A glass aquarium lamp tube is closed at each end by a plastic plug, and this seal keeps the water out between the two. Measure from the inner face of the plug's flange.

The plug's spigot is 20.0 mm across at the flange and tapers to 19.74 at its end, 10 mm further in. The glass has a 23.2 bore, is 26 outside, and its end stands 2 mm from the flange. Both parts are smooth, and the ends of the glass are fire-polished.

The joint must hold to IP67. The glass is pushed on over the seal by hand and must not roll it up or cut it. Lengthwise the glass must stay free, because the metal inside the tube grows and shrinks by up to 0.5 mm more than the glass does. The seal sits warm for years and is rarely taken apart. Two per tube make 20,000 a year.

Squeezing the glass end against the flange would seal, but it would clamp the glass lengthwise. So this seal works radially, in the gap of about 1.6 to 1.7 mm between spigot and bore.

It is a silicone sleeve with a 19.7 bore, slightly stretched on the spigot so that it stays on during assembly. The 0.9 mm wall is looser than the gap. Only two ribs touch the glass, at 3 and 6.5 mm, each 2.3 high from the bore. They are squeezed by 27 to 29%, and the second backs up the first.

On the side that the glass comes from, each rib has a ramp 2.3 long, which lets the glass ride over it without rolling it.

A flange 1.5 thick and 26 across lies between plug and glass end, and leaves 0.5 mm free, so the glass is not clamped when the metal shrinks in the cold. Silicone keeps its spring when warm. Compression moulding suits the shape, with the parting line at the flange, away from the ribs.

The model, in FreeCAD:

```python
"""End seal. z runs from the plug's flange into the glass; the ribs are squeezed by 27 to 29%."""

import FreeCAD as App
import Part
from FreeCAD import Vector

EDGE_R = 0.4
TUBE_D = 26
SEAL_BORE, SEAL_FLANGE, SEAL_L, SEAL_WALL = 19.7, 1.5, 9.5, 0.9
SEAL_RIB_W, SEAL_RIB_H, SEAL_RAMP, SEAL_RIBS = 0.7, 2.3, 2.3, (3, 6.5)

bore = SEAL_BORE / 2
rib_r = bore + SEAL_RIB_H
flange = Part.makeCylinder(TUBE_D / 2, SEAL_FLANGE)
wall = Part.makeCylinder(bore + SEAL_WALL, SEAL_L)
seal = flange.fuse(wall)

for z in SEAL_RIBS:  # a ramp on each rib leads the glass over it
    band = Part.makeCylinder(rib_r, SEAL_RIB_W, Vector(0, 0, z))
    ramp = Part.makeCone(rib_r, bore + SEAL_WALL, SEAL_RAMP, Vector(0, 0, z + SEAL_RIB_W))
    rib = band.fuse(ramp)
    rim = [
        e for e in rib.Edges
        if isinstance(e.Curve, Part.Circle) and abs(e.Curve.Radius - rib_r) < 1e-6
    ]
    seal = seal.fuse(rib.makeFillet(EDGE_R, rim))

result = seal.cut(Part.makeCylinder(bore, SEAL_L)).removeSplitter()
Part.show(result)
```
